Behind the air grille at the top front of a cabinet, one part has to carry the grille and its name plate and lead the air down behind the door. Datum: x from the middle, y from the cabinet's front, z from the ground.

- Walls at x = ±207.8 have 4.1 mm holes at y = 61.2, z = 780 and 815.
- The grille's screw posts end at y = 24: x = ±199.5, z = 780 and 895. The name plate's: x = ±80, z = 910.5.
- The grille has seven slots at 19 mm pitch, between z = 772 and 900.
- Door top z = 757; cover underside z = 919; deck top z = 714, from y = 100 back.
- Fans draw through 19,000 mm² in all; a good share should enter here.
- Make 5,000 a year, without welding or large press tools.

One folded sheet of 1.2 mm galvanised steel follows the air's path. Its front stands at y = 24 against the grille's posts. At z = 761, 4 mm above the door, it turns back to y = 106 and then down to the deck.

The upright front has 35 slots of 72 x 14 mm, in seven rows at the grille's pitch. Fifteen more slots in the level part and five in the rear drop open 20 x 1,008 = 20,160 mm² into the space behind the door, slightly more than the fan openings.

Side flanges 46 mm deep reach back to the wall holes and are riveted there, so the sheet also ties the two walls together at the front. Six 4 mm holes take the screws of grille and name plate from behind. The outline and slots are turret punched, and the bends are made on a press brake with open corners.

The model, in CadQuery:

```python
"""Screen."""

import cadquery as cq

BOTH = (-1, 1)

HALF = 210
HEIGHT = 920
T = 1.2
SKIN = 1
RIVET_HOLE = 4.1
WALL_X = HALF - SKIN
INSIDE = WALL_X - T
WALL_TOP = 915
WALL_FRONT = 50
GRILLE_Z = 760
SLATS = 8
SLAT_TOP = 905
SLAT_PITCH = 19
SCREEN_Y = 24
POST = 20
BAY_Y = 100
SHELF_Z = 162
TRAY_PITCH = 138
DECK_Z = SHELF_Z + 4 * TRAY_PITCH
POST_MIDDLE = WALL_FRONT + T + POST / 2
SCREEN_RIVETS = [(POST_MIDDLE, z) for z in (780, 815)]
GRILLE_POSTS, NAME_POSTS = [(s * 199.5, z) for s in BOTH for z in (780, 895)], [(s * 80, 910.5) for s in BOTH]

soffit, flat = GRILLE_Z + 1, INSIDE - 3 * T
apron = BAY_Y + 6

# Folded sheet: screen, soffit and apron, with inner bend radius T
sheet = (
    cq.Workplane("YZ", origin=(-flat, 0, 0))
    .moveTo(SCREEN_Y, HEIGHT - 3)
    .lineTo(SCREEN_Y, soffit + 2 * T)
    .tangentArcPoint((SCREEN_Y + 2 * T, soffit), relative=False)
    .lineTo(apron - T, soffit)
    .tangentArcPoint((apron, soffit - T), relative=False)
    .lineTo(apron, DECK_Z)
    .lineTo(apron + T, DECK_Z)
    .lineTo(apron + T, soffit - T)
    .tangentArcPoint((apron - T, soffit + T), relative=False)
    .lineTo(SCREEN_Y + 2 * T, soffit + T)
    .tangentArcPoint((SCREEN_Y + T, soffit + 2 * T), relative=False)
    .lineTo(SCREEN_Y + T, HEIGHT - 3)
    .close()
    .extrude(2 * flat)
)

# Side flanges, folded back from the screen
flange_z = soffit + 3 * T
flange_height = WALL_TOP - flange_z
flange_depth = WALL_FRONT + 20 - SCREEN_Y
inner = (
    cq.Workplane("XY", origin=(0, SCREEN_Y + T, flange_z))
    .box(2 * (INSIDE - T), flange_depth, flange_height, centered=(True, False, False))
    .edges("|Z and <Y")
    .fillet(T)
)
flanges = (
    cq.Workplane("XY", origin=(0, SCREEN_Y, flange_z))
    .box(2 * INSIDE, flange_depth, flange_height, centered=(True, False, False))
    .edges("|Z and <Y")
    .fillet(2 * T)
    .cut(inner)
)

# Clearance holes under fasteners
rivet_holes = (
    cq.Workplane("YZ", origin=(-HALF, 0, 0))
    .pushPoints(SCREEN_RIVETS)
    .circle(RIVET_HOLE / 2)
    .extrude(2 * HALF)
)
post_holes = (
    cq.Workplane("XZ", origin=(0, SCREEN_Y, 0))
    .pushPoints(GRILLE_POSTS + NAME_POSTS)
    .circle(4 / 2)
    .extrude(-T)
)

# Air slots
screen_slots = (
    cq.Workplane("XZ", origin=(0, SCREEN_Y, SLAT_TOP - 4 * SLAT_PITCH + 4))
    .rarray(77, SLAT_PITCH, 5, SLATS - 1)
    .rect(72, 14)
    .extrude(-T)
)
# the grille's air goes down behind the door
soffit_slots = (
    cq.Workplane("XY", origin=(0, 73, soffit + 2 * T))
    .rarray(77, SLAT_PITCH, 5, 3)
    .rect(72, 14)
    .extrude(-4 * T)
)
apron_slots = (
    cq.Workplane("XZ", origin=(0, BAY_Y, (soffit + DECK_Z) / 2))
    .rarray(77, SLAT_PITCH, 5, 1)
    .rect(72, 14)
    .extrude(-10)
)

result = (
    sheet.union(flanges)
    .cut(rivet_holes)
    .cut(post_holes)
    .cut(screen_slots)
    .cut(soffit_slots)
    .cut(apron_slots)
)
```
